- Upper skin of a deep-diving vehicle's foam float. It takes knocks, ropes and sun, not structural load.
- Datum: float's underside, vehicle's centre, y aft.
- Meets the side skins at height 370, where the float is 1,280 wide and runs from y = -1,180 to 790. Top at 800.
- The foam core is machined to follow the skin and is glued to it. At 7,000 m no air may stay between them.
- A slot for a sonar opens the nose, 340 wide at the seam, back to y = -830.
- Through the top pass:
  - an 80 mm lift post at (0, -150)
  - thruster jets, 320 across, at (0, ±440)
  - two masts, 75 x 50, at (±120, 677)
  - tie-rod washers: 80 mm at (±435, -150), 48 mm at (±433, -1,052) and (±435, 674)
- Deck at -5 to 45 °C. Two a year.

A shell nearly 2 m long at two a year rules out a closed mould. Vacuum forming needs one open tool, and ASA keeps its colour and toughness in the sun. I take a wall of 5 mm, fully backed by foam. The crown has about 4.5 m² of skin over 2.5 m² of plan, so the sheet thins to some 55% on average. It has to start at 9 mm or more, and I would order 10.

The shape has to leave its tool from a depth of 430 mm. Sides, nose, tail and slot all lean by 5.5%, about 3°. The long top edges have an 80 mm radius, and the slot's top edge 20, so that the hot sheet isn't drawn thin over a sharp corner. The brow and tail slope as well. The tool runs on past the seam, which puts the trim line on a straight wall.

Openings are cut afterwards: 86 for the post, 320 for the wells, 96 for masts that measure 90 across their corners, and 84 or 50 so that each washer drops through to its seat. The slot's inner corners will thin the most, and I would measure them on the first shell.

The model, in build123d:

```python
"""Float crown."""

import math
from functools import cache
from build123d import *

LEG = 50
HALF_W = 620
HALF_L = 785
GAUGE = 28  # line of the holes in a channel's leg
TOP_BEAM = 702
NOSE_SLANT = 30
POST_Y = -150  # the lift post stands over the centre of mass
FLOAT_W, FLOAT_H, TAIL, NOSE, SEAM, SKIN = 640, 800, 790, -1180, 370, 5
TAPER_FROM, TAPER, TAPER_R, EDGE_R, DRAFT = -640, 120, 400, 80, 0.055
CHIN, BROW, BROW_TOP = (20, 120), (-1120, 590, 500), (-900, 100)  # places and radii
TAIL_RUN, TAIL_DROP, TAIL_KNEE, TAIL_R = 210, 255, 300, 150
SLOT_W = 170
SLOT_BACK = -830
SLOT_R = 20
RECESS_W = 390
WELL_Y, WELL_D = 440, 320
MAST_X = 120
MAST_Y = TOP_BEAM - LEG / 2
MAST_HOLE = 96
ROD_X = 435
ROD_ALONG = 325
NOSE_ROD = (HALF_W - ROD_ALONG * math.sin(math.radians(NOSE_SLANT)) - GAUGE * math.cos(math.radians(NOSE_SLANT)),
            -HALF_L - ROD_ALONG * math.cos(math.radians(NOSE_SLANT)) + GAUGE * math.sin(math.radians(NOSE_SLANT)))
RODS = {"nose": (NOSE_ROD, 535, 50), "middle": ((ROD_X, POST_Y), 735, 84), "tail": ((ROD_X, TOP_BEAM - GAUGE), 595, 50)}  # place, seat, pocket
POST_D = 80
X, Y, Z = Vector(1, 0, 0), Vector(0, 1, 0), Vector(0, 0, 1)
UP, DOWN = (Align.CENTER, Align.CENTER, Align.MIN), (Align.CENTER, Align.CENTER, Align.MAX)


def at(origin=(0, 0, 0), z=Z, x=None):
    """A place, given by its origin and the ways its z and x point."""
    z = Vector(z)
    return Plane(origin, x_dir=x if x is not None else Y if abs(z.normalized().X) > 0.9 else X - z * (z.X / z.dot(z)), z_dir=z).location


def drill(face, spots, d, depth, tip=None):
    """Holes that go down from a face; tip is the angle of the drill's point, where that stays in the piece."""
    with Locations(*[face * Pos(u, v) for u, v in spots]):
        Cylinder(d / 2, depth, align=DOWN, mode=Mode.SUBTRACT)
        if tip:
            with Locations(at((0, 0, -depth), -Z)):
                Cone(d / 2, 0, d / 2 / math.tan(math.radians(tip / 2)), align=UP, mode=Mode.SUBTRACT)


def outline(points, plane=Plane.XY):
    """A polygon; a third number rounds that corner."""
    flat = [p[:2] for p in points]
    if sum(a[0] * b[1] - b[0] * a[1] for a, b in zip(flat, flat[1:] + flat[:1])) < 0:
        flat.reverse()
    with BuildSketch(plane) as sketch:
        Polygon(*flat, align=None)
        for u, v, radius in (p for p in points if len(p) > 2):
            fillet(sketch.vertices().sort_by_distance((u, v, 0))[0], radius)
    return sketch.sketch


def mirrored(shape):
    with BuildPart() as part:
        add(mirror(shape, Plane.YZ, mode=Mode.PRIVATE))
    return part.part


def shrunk(points, inset):
    """A rounded polygon, given anticlockwise, with its sides moved in."""
    moved = []
    for before, here, after in zip(points[-1:] + points[:-1], points, points[1:] + points[:1]):
        a, b = (Vector(p[1] - q[1], q[0] - p[0]).normalized() for p, q in ((before, here), (here, after)))
        corner = Vector(*here[:2]) + (a + b) * inset / (1 + a.dot(b))
        moved.append((corner.X, corner.Y, *[radius - inset for radius in here[2:]]))
    return moved


CROWN_FOOT = SEAM - 40
SIDE_VIEW = [(NOSE - DRAFT * 40, CROWN_FOOT), (TAIL + DRAFT * 40, CROWN_FOOT), (TAIL - DRAFT * (FLOAT_H - TAIL_DROP - SEAM), FLOAT_H - TAIL_DROP, TAIL_KNEE),
             (TAIL - TAIL_RUN, FLOAT_H, TAIL_R), (BROW_TOP[0], FLOAT_H, BROW_TOP[1]), BROW, (NOSE + DRAFT * CHIN[0], SEAM + CHIN[0], CHIN[1])]
SKIRT = [(RECESS_W, NOSE), (FLOAT_W - TAPER, NOSE, EDGE_R), (FLOAT_W, TAPER_FROM, TAPER_R), (FLOAT_W, TAIL, EDGE_R), (0, TAIL)]
WELLS, POST_HOLE, MASTS = ((0, -WELL_Y), (0, WELL_Y)), POST_D + 6, ((-MAST_X, MAST_Y), (MAST_X, MAST_Y))
ROD_POCKETS = [(side * x, y, seat, pocket) for (x, y), seat, pocket in RODS.values() for side in (1, -1)]


@cache
def crown_body(inset, low=SEAM):
    """The float above its seam, with its faces moved in."""
    def leaning(points, way, mode):
        extrude(outline(points, Plane.XY.offset(SEAM)).moved(Pos(-50 * way)), FLOAT_H, dir=way, mode=mode)

    def round_off(near, radius):
        """Fillets the sharp edge that runs on from there."""
        fillet(half.edges().sort_by_distance(near)[0], radius)

    with BuildPart() as half:
        extrude(outline(shrunk(SIDE_VIEW, inset), Plane.YZ), FLOAT_W + 50)
        bow = NOSE - (TAPER_FROM - NOSE) / 4
        plan = [(-100, bow), (FLOAT_W - 1.25 * TAPER, bow), SKIRT[2], (FLOAT_W, TAIL + 100), (-100, TAIL + 100)]
        leaning(shrunk(plan, inset), Vector(-DRAFT, 0, 1), Mode.INTERSECT)
        split(bisect_by=Plane.XY.offset(low))
        round_off((FLOAT_W, 0, FLOAT_H), EDGE_R - inset)
        slot = [(-100, bow), (SLOT_W, bow), (SLOT_W, SLOT_BACK, 2 * SLOT_R), (-100, SLOT_BACK)]
        leaning(shrunk(slot, -inset), Vector(DRAFT, DRAFT, 1), Mode.SUBTRACT)
        round_off((SLOT_W / 2, SLOT_BACK, FLOAT_H), SLOT_R - inset)
    with BuildPart() as part:
        add([half.part, mirrored(half.part)])
    return part.part


def float_openings():
    top = at((0, 0, FLOAT_H))
    for x, y, seat, pocket in ROD_POCKETS:
        drill(top, [(x, y)], pocket, FLOAT_H - seat)
    drill(top, WELLS, WELL_D, FLOAT_H)
    drill(top, [(0, POST_Y)], POST_HOLE, FLOAT_H)
    drill(top, MASTS, MAST_HOLE, FLOAT_H)


with BuildPart() as part:
    add(crown_body(0))
    add(crown_body(SKIN, SEAM - 20), mode=Mode.SUBTRACT)
    float_openings()

result = part.part
```
